- The front end of a radiometer that looks down at water. It carries the window and field stop, and a light-tight hood slips over it.
- Datum: its rear face, on the Ø36 shoulder of the optical barrel. The barrel has an M24 × 1 nose 7 mm long; a 25 × 2 O-ring seals round it.
- The lens's front is 6.5 mm beyond the datum. An 8 mm field stop must give about 7°.
- Optics to seat: stop ring Ø11.9 × 3, O-ring 12 × 1.5, window Ø16 × 2, threaded ring M18 × 1, 4 mm high.
- Hood: a Ø30 bore 11.5 mm deep, then a Ø24 throat to 63 mm from its end. Three M3 screws enter 5 mm from that end. A vent hole opens into the throat at 13.5 mm, and no light from it may reach the window.
- Taking the hood off must not disturb a seal.
- Humid, splashed, IP68. 40 a year.

The field decides the length. An 8 mm stop gives 7° when it is about 64 mm from the lens, so the window's seat is 71 mm from the datum and the head is 77 mm long. It is turned from 6061.

At the tip, steps of Ø12, Ø16 and Ø17 and an M18 thread take stop, O-ring, window and ring in that order from the front. The O-ring's seat is 1.2 mm deep and squeezes the 1.5 mm cord by 20%. At the rear a 1.6 mm recess does the same for the 2 mm ring.

The hood slips onto a Ø29.9 spigot and is held by three blind M3 threads, so removing it turns nothing that seals. Beyond the spigot the snout is Ø22. In the Ø24 throat that leaves a 1 mm gap about 50 mm long, which baffles light from the vent. The snout ends 3 mm past the throat.

The Ø36 end has flats 34 mm across for tightening.

The model, in CadQuery:

```python
"""Radiance head. The hood slips onto its spigot, so taking the hood off puts no torque on a seal."""

import math
import cadquery as cq

PLAY = 0.1  # off the shaft of a running or sealing fit; anodising takes half of it
LEAD_IN = 0.5
PITCH = {2.5: 0.45, 3: 0.5, 4: 0.7, 5: 0.8, 6: 1, 8: 1.25, 10: 1.5}
FINE = 1  # pitch of the threads that join turned pieces
FLATS, FLATS_L = 34, 8  # spanner flats on the sensors' screwed ends
POINT = math.tan(math.radians(31))  # height of a drill's point for each millimetre of radius
EDGE = 1
GLAND_DEPTH = 1.6
PIN_ANGLES = (90, 210, 330)
PIN_Z = 5
PIN_DEPTH = 6.7
FACE_GLAND = 1.2
BODY_D = 36
NOSE_M = 24
NOSE_L = 7
HEAD_H = 11
HOOD_SEAT_D, HOOD_SEAT_L, SNOUT_D, HEAD_L, HEAD_GLAND_D, HEAD_WAY_D = 30, 11, 22, 77, 30, 10
RING_M = 18
RING_H = 4
WINDOW_T = 2
WINDOW_GAP = 0.2
WINDOW_GLAND_D = 16
APERTURE_D = 12
APERTURE_H = 3
HEAD_POCKET_L = NOSE_L + 3
WINDOW_Z = HEAD_L - RING_H - WINDOW_T
APERTURE_Z = WINDOW_Z - APERTURE_H


def cylinder(d, z0, z1):
    """A cylinder on the z axis: diameter, from, to."""
    return cq.Workplane("XY", origin=(0, 0, z0)).circle(d / 2).extrude(z1 - z0)


def tap(r, z, m, depth):
    """A blind thread from radius r toward the z axis, with its core hole two pitches deeper."""
    core = (m - PITCH[m]) / 2
    floor = r - depth - 2 * PITCH[m]
    return (
        cq.Workplane("XZ", origin=(0, 0, z))
        .polyline([
            (r + 1, 0), (r + 1, m / 2), (r - depth, m / 2),
            (r - depth, core), (floor, core), (floor - core * POINT, 0),
        ])
        .close()
        .revolve(360, (0, 0), (1, 0))
    )


seat_end = HEAD_H + HOOD_SEAT_L
seat = cylinder(HOOD_SEAT_D - PLAY, HEAD_H, seat_end).faces(">Z").edges().chamfer(LEAD_IN)
snout = cylinder(SNOUT_D, seat_end, HEAD_L).faces(">Z").edges().chamfer(LEAD_IN)
head = (
    cylinder(BODY_D, 0, HEAD_H)
    .faces(">Z").edges().chamfer(EDGE)
    .faces("<Z").edges().chamfer(LEAD_IN)
    .union(seat)
    .union(snout)
)

for d, z0, z1 in (
    (HEAD_GLAND_D, 0, GLAND_DEPTH),
    (NOSE_M, 0, NOSE_L + 1.5),
    (NOSE_M - FINE, 0, HEAD_POCKET_L),
    (HEAD_WAY_D, 0, HEAD_L),
    (APERTURE_D, APERTURE_Z, HEAD_L),
    (WINDOW_GLAND_D, WINDOW_Z - FACE_GLAND, HEAD_L),
    (RING_M - FINE, WINDOW_Z - WINDOW_GAP, HEAD_L),
    (RING_M, HEAD_L - RING_H - 0.5, HEAD_L),
):
    head = head.cut(cylinder(d, z0, z1))

# Two flats, toward +x and -x
flats = (
    cq.Workplane("XY")
    .pushPoints([(-FLATS, 0), (FLATS, 0)])
    .rect(FLATS, 2 * FLATS)
    .extrude(FLATS_L)
)
head = head.cut(flats)

# The three radial screws
pin_hole = tap((HOOD_SEAT_D - PLAY) / 2, HEAD_H + PIN_Z, 3, PIN_DEPTH)
for angle in PIN_ANGLES:
    head = head.cut(pin_hole.rotate((0, 0, 0), (0, 0, 1), angle))

result = head
```
